- Job: the lower of two decks that join six arms to the body of a drone; legs and battery also hang on it. Datum: its centre, x along one arm.
- Six arm roots, 60° apart, stand on it. Each has M3 bolts from above at 118 and 136 mm out, 31.5 mm to either side, and two more at 127 mm out, 38 mm to either side.
- Four leg brackets below: M4 screws at x ±58.2 and ±70.2, y ±117.
- Battery tray above: M3 at (±90, ±29). Belly shell below: M3 at (±40, ±58).
- Two 10 mm latch shafts pass at (0, ±126). Leads pass at 107 mm out on each arm, and at (0, ±68), in bundles up to 15 mm.
- A circuit board of 124 x 88 mm must pass through the middle, with leads at both ends.
- Each arm pushes or pulls with 446 N in the plane.
- The shell around it has an inner radius of at least 149 mm. Nuts can't be reached once it is on.
- 200 a year.

The arms load this deck in its own plane, so a thin flat sheet does the work. At its narrowest, across the ends of the middle opening, 86 mm of width is left, and two arms pull there at 60°: 2 x 446 N x sin 60° / (86 x 1.52 mm) = 5.9 MPa.

It is a disc of 292 mm diameter in 1.52 mm 6061-T6, cut by laser, because nearly all its work is holes in one plane. That leaves at least 3 mm to the shell.

No spanner reaches the nuts later, so every thread is a self-clinching nut or standoff, pressed in first. M3 takes a 4.2 mm hole and M4 a 5.4 mm hole.

The middle opening is 166 x 102 mm. The board passes with 7 mm at each side and 21 mm at each end, where its leads plug in. The lead holes are 20 mm, for grommets with a 15 mm bore. The latch shafts get 10.6 mm holes, so they turn freely.

CAD program (CadQuery, mm):

```python
"""Lower plate."""

import math
import cadquery as cq

ARM_HEIGHT = 360
ARM_ANGLES = [60 * k for k in range(6)]
HUB_GROMMET = (20, 24, 15)
PLATE_T, PLATE_R = 1.52, 146
FLOOR_Z = -31
UNDER_Z = FLOOR_Z - PLATE_T
CLINCH = {3: (4.2, 6.3, 1.5), 4: (5.4, 7.9, 2)}  # self-clinching nuts M3 and M4: hole, body and height; standoffs take the same hole
HUB_BOLTS = [(r, side * 31.5) for r in (118, 136) for side in (1, -1)]  # along and across each arm
LUG_R = 127
LUG_Y = 38
WELL = (166, 102)
BEARER_X = 40
BELLY_HOLE_Y = 58
ARM_WAY_R = 107
LEAD_WAY_Y = 68
TRAY_SCREWS = (180, 58)
LATCH_Y = -126
STEM_D = 10
SLEEVE_D = 21
SKID_X = 236
SKID_Z = SLEEVE_D / 2 - ARM_HEIGHT
LEG_Y, SPLAY = 117, 25
SIN, COS = math.sin(math.radians(SPLAY)), math.cos(math.radians(SPLAY))
BRACKET_SCREWS = (-18, -30)


def leg_run(z):
    """The distance along a leg from its skid up to height z."""
    return (z - SKID_Z) / COS


def leg_x(z):
    return SKID_X - leg_run(z) * SIN


def polar(radius, angle, across=0.0):
    c, s = math.cos(math.radians(angle)), math.sin(math.radians(angle))
    return radius * c - across * s, radius * s + across * c


CORNERS = [(1, 1), (1, -1), (-1, 1), (-1, -1)]
HUB_HOLES = [polar(r, a, s) for a in ARM_ANGLES for r, s in HUB_BOLTS]
LUGS = [(LUG_R, side * LUG_Y) for side in (1, -1)]
LUG_HOLES = [polar(r, a, s) for a in ARM_ANGLES for r, s in LUGS]
BELLY_HOLES = [(sx * BEARER_X, sy * BELLY_HOLE_Y) for sx, sy in CORNERS]
TRAY_HOLES = [(sx * TRAY_SCREWS[0] / 2, sy * TRAY_SCREWS[1] / 2) for sx, sy in CORNERS]
GEAR_HOLES = [(sx * (leg_x(UNDER_Z) + x), sy * LEG_Y) for sx, sy in CORNERS for x in BRACKET_SCREWS]
LOWER_WAYS = [polar(ARM_WAY_R, a) for a in ARM_ANGLES] + [(0, -LEAD_WAY_Y), (0, LEAD_WAY_Y)]

well = cq.Workplane("XY").box(*WELL, PLATE_T, centered=(True, True, False)).edges("|Z").fillet(4)

result = (
    cq.Workplane("XY")
    .circle(PLATE_R)
    .extrude(PLATE_T)
    .faces(">Z")
    .workplane(origin=(0, 0, 0))
    .pushPoints(HUB_HOLES + LUG_HOLES + BELLY_HOLES + TRAY_HOLES)
    .hole(CLINCH[3][0])
    .pushPoints(GEAR_HOLES)
    .hole(CLINCH[4][0])
    .pushPoints([(0, LATCH_Y), (0, -LATCH_Y)])
    .hole(STEM_D + 0.6)
    .pushPoints(LOWER_WAYS)
    .hole(HUB_GROMMET[0])
    .cut(well)
)
```
